Clamps one copper cable in a meter and passes 80 A to a copper bar.

- Datum: lower edge of the wire-entry face, at mid-width.
- Wire: to 25 mm2, stranded or in a ferrule, through an 8 mm guide whose axis is 5 above the datum.
- Clamp: one M6 x 12 set screw from above, reached through a well 4.5 behind the entry face, tightened to 2.5 N m.
- Bar: 3 thick and at least 8 wide, brazed under the block from 2 behind the entry face.
- Pocket: 11.6 wide, 14.6 long, 14.1 high. It holds the block against turning.
- The wire must stop inside the block.
- Number needed: 400,000 a year, with factory cost pressed hard.

A plain block, 11 x 14 x 14 mm, can be sawn from drawn brass bar, drilled and tapped in a jig. That needs no forming tool and keeps the cost down. C360 cuts freely; tin goes on after brazing.

The bore is 8 mm, to match the guide, with a countersink of 8.8 mm that catches stray strands. It is blind, 10.5 mm deep plus the drill's point, so the wire stops inside.

Above the bore 5 mm of brass remains, five turns of M6. The screw presses with about 2.5 / (0.2 x 0.006) = 2.1 kN. Beside the bore two walls of 1.5 mm carry this as tension; over the first 7.5 mm of length that is 2,100 / (2 x 1.5 x 7.5) = 93 MPa. Brazing anneals the brass, which then yields at about 125 MPa, so the walls hold, but with a margin of only 1.3.

Only 1 mm is left under the bore. The brazed bar lies right below the screw and backs it.

CAD program (build123d, mm):

```python
"""Terminal."""

from build123d import *

TERMINAL_W = 11
TERMINAL_L = 14
TERMINAL_H = 14
BORE_D, BORE_DEPTH, BORE_Z, BORE_MOUTH = 8, 10.5, 5, 8.8
CLAMP_D = 6
CLAMP_Y = 4.5
CUT = Mode.SUBTRACT


def rise(sketch, height, draft=0, mode=Mode.ADD):
    """Extrudes a level sketch up or down, narrowing by the draft."""
    way, solids = Vector(0, 0, height), []
    for face in sketch.faces():
        solid = Solid.extrude(face, way)
        sides = [side for side in solid.faces() if abs(side.normal_at().Z) < 0.5]
        solids.append(solid.draft(sides, Plane(face.center(), z_dir=way), draft) if draft else solid)
    add(solids, mode=mode)


def pad(size, start, end, at=((0, 0),), r=0, draft=0, mode=Mode.ADD):
    """Rectangles (or circles, for one size) at the given places, extruded from one level to another; a negative draft widens them."""
    with BuildSketch(Plane.XY.offset(start)) as outline:
        with Locations(*at):
            if not isinstance(size, tuple):
                Circle(size / 2)
            elif r:
                RectangleRounded(*size, r)
            else:
                Rectangle(*size)
    rise(outline.sketch, end - start, draft, mode)


def strip(width, ys, start, end, xs=(0,), **options):
    """Pads that run from one y to another."""
    pad((width, abs(ys[1] - ys[0])), start, end, [(x, sum(ys) / 2) for x in xs], **options)


with BuildPart() as terminal:
    strip(TERMINAL_W, (0, TERMINAL_L), 0, TERMINAL_H)
    with BuildSketch(Plane.XY.offset(BORE_Z)):
        Polygon((0, 0), (BORE_MOUTH / 2, 0), (BORE_D / 2, (BORE_MOUTH - BORE_D) / 2), (BORE_D / 2, BORE_DEPTH), (0, BORE_DEPTH + 0.3 * BORE_D), align=None)
    revolve(axis=Axis((0, 0, BORE_Z), (0, 1, 0)), mode=CUT)
    pad(CLAMP_D, BORE_Z, TERMINAL_H, [(0, CLAMP_Y)], mode=CUT)

result = terminal.part
```
